- Carries engine oil at 3 bar from the crankcase's far wall to a gearbox plate, and sprays six gear meshes on the way.
- Datum: the plate's face. There the pipe enters a 6.00 mm hole, 13 mm deep, and must stay put without a seal.
- Far end: an O-ring seat for a 6 mm spigot, from 127 to 132 mm.
- The meshes lie at 4-21, 28-41, 55-68, 89-102, 117-130 and 133-151 mm from the plate, all to the same side. The last gear's rim is 42 mm away.
- Beyond the pipe, a 1.5 mm orifice takes the remaining oil.
- Needed: 40,000 a year.

A straight tube can do all of this, provided that the crankcase's O-ring seat moves 5 mm further from the plate. It is S235 tube of 7 mm with a 4 mm bore, turned down at both ends and zinc plated.

The plate end is 6.03 mm, a press fit of 0.03 mm, and the 7 mm body stops against the plate's face. The far end is 5.95 mm, so that it slides into the O-ring, and is chamfered.

Each mesh gets a 1 mm hole, all in one line. The sixth mesh lies beside the O-ring seat and beyond it, so its hole starts at 124.5 mm and slants outward by 25°. Over 42 mm the jet moves 42 x tan 25° = 20 mm further along, and lands at 144 mm, inside the teeth.

To let this jet out, the pipe ends at 137 mm, and the crankcase's designer is asked to move the O-ring seat from 127-132 to 132-137 mm. The pipe doesn't fit the seat where the brief has it. There, at 127 mm, the jet is only 2.5 / tan 25° = 5.4 mm from the pipe's axis, and would strike the boss round the O-ring, which needs a radius of some 7 mm. With the seat 5 mm further on, it passes such a boss with over 3 mm to spare.

The six holes and the orifice add up to 6.5 mm², half of the bore's 12.6 mm², so the last jets still get pressure.

The model, in OpenSCAD:

```openscad
// Oil pipe.

$fn = 96;

RUN = 0.05;
PIPE_D = 7;
PIPE_SPIGOT = 6;
PIPE_BORE = 4;
PIPE_SEAT = 12;
PIPE_END = -137;  // keeps the boss round the O-ring out of the sixth jet's way
PIPE_PRESS = 0.03;
JET = 1;
JETS = [[-12.5, 0], [-34.5, 0], [-62, 0], [-95, 0], [-121, 0], [-124.5, 25]];  // a spray hole for each mesh: z and slant

// Tight in the plate; the last 5 mm of the far end slide into an O-ring of the crankcase.
module pipe_profile() {
    r = PIPE_BORE / 2;
    big = PIPE_D / 2;
    tight = (PIPE_SPIGOT + PIPE_PRESS) / 2;
    free = (PIPE_SPIGOT - RUN) / 2;
    polygon([
        [r, PIPE_END],
        [free - 0.5, PIPE_END],
        [free, PIPE_END + 1],
        [free, PIPE_END + PIPE_SEAT],
        [big, PIPE_END + PIPE_SEAT + 2],
        [big, 0],
        [tight, 0],
        [tight, PIPE_SEAT - 1],
        [tight - 0.5, PIPE_SEAT],
        [r, PIPE_SEAT]
    ]);
}

// A cross hole from the axis out along x, slanted toward the far end.
module oil_hole(z, slant, d) {
    translate([0, 0, z])
        rotate([0, 90 + slant, 0])
            cylinder(d = d, h = 20);
}

module pipe() {
    difference() {
        rotate_extrude() pipe_profile();
        for (jet = JETS) oil_hole(jet[0], jet[1], JET);
    }
}

pipe();
```
